Behind the hull of a tracked pool robot, between its rear wheels, sits a rounded fairing that also carries a trim weight. Heights are from the pool floor, the rest from the hull's rear wall and the middle plane.
- Hull wall: nearly upright, with four 3.5 mm screws coming through from inside at ±85 mm, heights 32 and 78 mm. From 92 mm height it steps back by 6 mm, over the fairing.
- Hull corners: upright and round, 45 mm radius, from the rear wall to the hull's sides at ±137 to 138 mm.
- Side frames: inner faces at ±141 mm. The fairing should run out to them.
- Rear tracks: 48 mm radius about an axis 24 mm behind the wall, 48 mm up. Stay inside that outline, so the tracks touch a pool wall first.
- Trim weight: a steel bar 150 × 14 × 6 mm, 0.1 kg, with two 4 mm holes 130 mm apart, mounted level at 55 mm height.
- Shock: 50 g in a dropped carton.
- Chlorinated water; 20,000 a year.

This is a wide, thin cover with screw points on its inside, so it is moulded in ABS with 2.5 mm walls, and up to 3.1 mm in the flares.

The section is a D of 35.5 mm radius, open toward the hull. Over the last 23 mm at each end it flares to 39.7 mm and meets the side frames with 0.3 mm to spare. It stays inside the tracks' outline, so it takes no bump from a flat wall. Each flare ends in a 1 mm land, because a feather edge would fill badly and chip.

The flares' inner face is set in 2.5 mm square to the steepest slope of the outer one. Set in 2.5 mm within each cross-section instead, it would leave the steep rear wall only about 1 mm thick 4 mm from each end, which would fill badly and crack. Where the slope eases toward the top and the underside, the wall grows to 3.1 mm at most.

The part leaves its mould along the robot's length. Its flat faces lean 1° for that, and a slide shuts each open end. The 29 shallow grooves run round the curve, in line with the pull, so they release as well.

Four bosses take the hull screws and two hold the trim bar. At 50 g the bar pulls with 50 N, 25 N a screw.

CAD program (FreeCAD, mm):

```python
"""Rear cylinder. z is up from the pool floor, y is from the middle plane, and +x is ahead; the hull's rear wall stands at x = -172 to -173."""

import math
import FreeCAD as App
import Part
from FreeCAD import Vector

BACK = Vector(-1, 0, 0)
WALL = 2.5
DRAFT = 1
FINE_DRAFT = 0.6  # bosses and bores
PILOT = {"large": 3.3, "medium": 2.8, "small": 2.3}
BOSS = {"large": 8.5, "medium": 7.2, "small": 6.2}
HULL_CORNER = 45
HULL_ROWS = [(20, -172, 212, 137), (92, -173.3, 213.3, 138.3), (96, -179, 214.5, 139.4), (104, -182, 215.5, 139.6), (120, -185.3, 220.5, 139.87), (157.5, -193, 222, 140.5)]
REAR_ROWS = [(118, -178, 55, 35.5), (130, -180, 54.2, 36.3), (137, -184, 52.6, 37.9), (140.7, -190, 50.8, 39.7)]
REAR_RIB_PITCH, REAR_RIBS, REAR_REACH = 7, 29, -140
REAR_LAND = 1  # each flare ends in a land, not in a feather edge
REAR_SCREWS = [(s * 85, z) for s in (-1, 1) for z in (32, 78)]
BALLAST_X = -195
BALLAST_HOLES = 130


def tan(angle):
    return math.tan(math.radians(angle))


def polar(r, angle):
    return r * math.cos(math.radians(angle)), r * math.sin(math.radians(angle))


def rod(start, way, d, length, draft):
    """A round bar that narrows by its draft on its way."""
    return Part.makeCone(d / 2, d / 2 - length * tan(draft), length, Vector(*start), way)


def pilot(start, way, size, depth):
    """The drafted hole for a thread-forming screw."""
    return rod(start, way, PILOT[size] + min(depth, 15) * tan(FINE_DRAFT), depth, FINE_DRAFT)


def rounded(x0, x1, y0, y1, r, z):
    centres = [(x0 + r, y0 + r, 180), (x1 - r, y0 + r, 270), (x1 - r, y1 - r, 0), (x0 + r, y1 - r, 90)]
    arcs = [Part.makeCircle(r, Vector(x, y, z), Vector(0, 0, 1), angle, angle + 90) for x, y, angle in centres]
    edges = []
    for arc, following in zip(arcs, arcs[1:] + arcs[:1]):
        edges += [arc, Part.makeLine(arc.Vertexes[-1].Point, following.Vertexes[0].Point)]
    return Part.Wire(edges)


def hull_body(inset):
    """The hull's outside as a solid, set in by inset."""
    lifts = (inset, max(inset, 0), 0.7 * inset, 0.2 * inset, 0.2 * inset, 0)
    return Part.makeLoft([rounded(x0 + inset, x1 - inset, inset - w, w - inset, HULL_CORNER - inset, z + lift) for (z, x0, x1, w), lift in zip(HULL_ROWS, lifts)], True, True)


def rear_body(inset, more=0.0):
    """The rear cylinder as a solid, still without its grooves: a D section that flares into the side frames."""
    sections, (end, *mouth) = [], REAR_ROWS[-1]
    rows = [*REAR_ROWS[:-1], (end - REAR_LAND, *mouth)]
    slopes = [math.atan2(x0 - r0 - x1 + r1, y1 - y0) for (y0, x0, _, r0), (y1, x1, _, r1) in zip(rows, rows[1:])]  # of the rearmost line
    rows = [(y + inset * math.tan(slope / 2), *row) for (y, *row), slope in zip(rows, slopes + slopes[-1:])]  # moved outward, so that the inset holds square to the slope
    for y, x, z, r in rows + [(end + more, *mouth)]:
        low, tip, high = (Vector(x + a, y, z + b) for a, b in (polar(r - inset, angle) for angle in (268, 180, 92)))
        rise = (REAR_REACH + more - x) * tan(DRAFT)
        straight = Part.makePolygon([high, Vector(REAR_REACH + more, y, high.z + rise), Vector(REAR_REACH + more, y, low.z - rise), low])
        sections.append(Part.Wire([Part.Arc(low, tip, high).toShape(), *straight.Edges]))
    flare = Part.makeLoft(sections, True, True)
    middle = Part.Face(sections[0]).extrude(Vector(0, -2 * rows[0][0], 0))
    return middle.fuse([flare, flare.mirror(Vector(0, 0, 0), Vector(0, 1, 0))]).removeSplitter()


def rear_cutaway():
    """The hull's own room, and the open underside of the corners."""
    x0, top = HULL_ROWS[0][1] - 0.4, REAR_ROWS[0][2] + 20
    return hull_body(-0.3).fuse(Part.makeBox(-x0, 400, top + 100, Vector(x0, -200, -100)))


def hull_rear_x(z):
    (z0, x0, *_), (z1, x1, *_) = HULL_ROWS[:2]
    return x0 + (x1 - x0) * (z - z0) / (z1 - z0)


_, x, z, r = REAR_ROWS[0]
cylinder = rear_body(0).cut(rear_body(WALL, 1)).cut(rear_cutaway()).removeSplitter()

profile = Part.makePolygon([Vector(r + 0.5, -1.8, 0), Vector(r - 0.5, -0.5, 0), Vector(r - 0.5, 0.5, 0), Vector(r + 0.5, 1.8, 0), Vector(r + 0.5, -1.8, 0)])
groove = Part.Face(profile).revolve(Vector(0, 0, 0), Vector(0, 1, 0), 178).rotated(Vector(0, 0, 0), Vector(0, 1, 0), 91)
cylinder = cylinder.cut([groove.translated(Vector(x, (k - (REAR_RIBS - 1) / 2) * REAR_RIB_PITCH, z)) for k in range(REAR_RIBS)])

bosses = [(hull_rear_x(h) + 0.1, y, h) for y, h in REAR_SCREWS] + [(BALLAST_X, s * BALLAST_HOLES / 2, z) for s in (-1, 1)]
inside = rear_body(1.2).cut(hull_body(0))
cylinder = cylinder.fuse([rod(at, BACK, BOSS["medium"], r + 15, -FINE_DRAFT).common(inside) for at in bosses]).removeSplitter()
cylinder = cylinder.cut([pilot(at, BACK, "medium", at[0] - x + math.sqrt((r - 3) ** 2 - (abs(at[2] - z) + 1.4) ** 2)) for at in bosses])

result = cylinder.removeSplitter()
Part.show(result)
```
